Please draw the plate that joins a carbon-fibre patient couch to the round adapter on a robot's wrist. Origin on the adapter's axis; y runs along the couch, and the head end is at y = −1,490.

Below, the adapter is 320 mm across, with eight M10 threads on a 284 mm circle, the first 22.5° from the x axis, and two 10 mm pins at (0, ±142). Above, the couch's flat underside is 478 mm wide. It has M10 inserts at x = ±190, y = ±170 and ±250, and 10 mm pin holes at (0, ±250). Two small boxes hang underneath on M6 screws, at (−26, 208) and (153, 142), and at (−137, 120) and (−60, 172).

No metal beyond y = −490, since the beam passes there. The worst moment is 1.49 kN m, from 1,000 N at the head end. Ten a year.

The couch must sit flat on it, so this is one flat piece of 6061-T6 plate, 440 × 560 × 20 mm, with 30 mm corners. It ends at y = −280, well clear of the beam's part of the couch.

The moment reaches the outer inserts as about 1.49 / 0.5 = 3.0 kN. At the adapter's edge, 90 mm further in, that bends the plate with 3,000 × 90 / (440 × 20² / 6) = 9 MPa. The thickness is there for stiffness, and for room to sink screw heads.

The plate goes onto the adapter first. Its eight screws enter from above in 18 mm counterbores, 11 mm deep, so nothing stands proud under the couch. The eight couch screws then come up from below, outside the adapter, so the couch can be changed without disturbing the joint beneath. Reamed holes on both faces take the locating pins, and four M6 threads carry the boxes.

The model, in CadQuery:

```python
"""Couch plate."""

import math
import cadquery as cq

COUCH_PLATE, COUCH_PLATE_CORNER, INSERT_ROWS = (440, 560, 20), 30, (340, 500)
HOSE_BOX = (175, 50, 86)
HOSE_BOX_AT = (186, 70)
TILT_SENSOR, TILT_SENSOR_AT = (76, 30, 58), (176, 124)
DOWEL = (10, 24)
CLEAR, HEAD = 11, 16  # M10
EAR_THREAD = 6


def box_ears(size, at):
    """Spots of a box's two ears, square to the radius it sits on."""
    radius, angle = at[0], math.radians(at[1])
    reach = (size[0] + 16) / 2
    return [(radius * math.cos(angle) - t * math.sin(angle), radius * math.sin(angle) + t * math.cos(angle)) for t in (-reach, reach)]


ADAPTER_CIRCLE = 284
INSERT_SPOTS = [(x, y) for row in INSERT_ROWS for y in (-row / 2, row / 2) for x in (-(COUCH_PLATE[0] - 60) / 2, (COUCH_PLATE[0] - 60) / 2)]
ADAPTER_DOWELS = [(0, ADAPTER_CIRCLE / 2), (0, -ADAPTER_CIRCLE / 2)]
COUCH_DOWELS = [(0, -INSERT_ROWS[1] / 2), (0, INSERT_ROWS[1] / 2)]
HEAD_SINK = 11

plate = (
    cq.Workplane("XY")
    .box(*COUCH_PLATE, centered=(True, True, False))
    .edges("|Z").fillet(COUCH_PLATE_CORNER)
    .faces(">Z").workplane(origin=(0, 0, 0))
    .polarArray(ADAPTER_CIRCLE / 2, 22.5, 360, 8)
    .cboreHole(CLEAR, HEAD + 2, HEAD_SINK)
    .faces(">Z").workplane(origin=(0, 0, 0))
    .pushPoints(INSERT_SPOTS)
    .hole(CLEAR)
    .faces(">Z").workplane(origin=(0, 0, 0))
    .pushPoints(box_ears(HOSE_BOX, HOSE_BOX_AT) + box_ears(TILT_SENSOR, TILT_SENSOR_AT))
    .hole(EAR_THREAD)
)

# A reamed dowel hole, with its drilled core and point, down from the origin
ream_depth = DOWEL[1] / 2 + 1
drill_depth = ream_depth + 0.6
core = (DOWEL[0] - 0.2) / 2
dowel_hole = (
    cq.Workplane("XZ")
    .polyline([
        (0, 0),
        (DOWEL[0] / 2, 0),
        (DOWEL[0] / 2, -ream_depth),
        (core, -ream_depth),
        (core, -drill_depth),
        (0, -drill_depth - core / math.tan(math.radians(59))),
    ])
    .close()
    .revolve(360, (0, 0), (0, 1))
)
dowel_hole_from_below = dowel_hole.rotate((0, 0, 0), (1, 0, 0), 180)

for x, y in ADAPTER_DOWELS:
    plate = plate.cut(dowel_hole_from_below.translate((x, y, 0)))
for x, y in COUCH_DOWELS:
    plate = plate.cut(dowel_hole.translate((x, y, COUCH_PLATE[2])))

result = plate
```
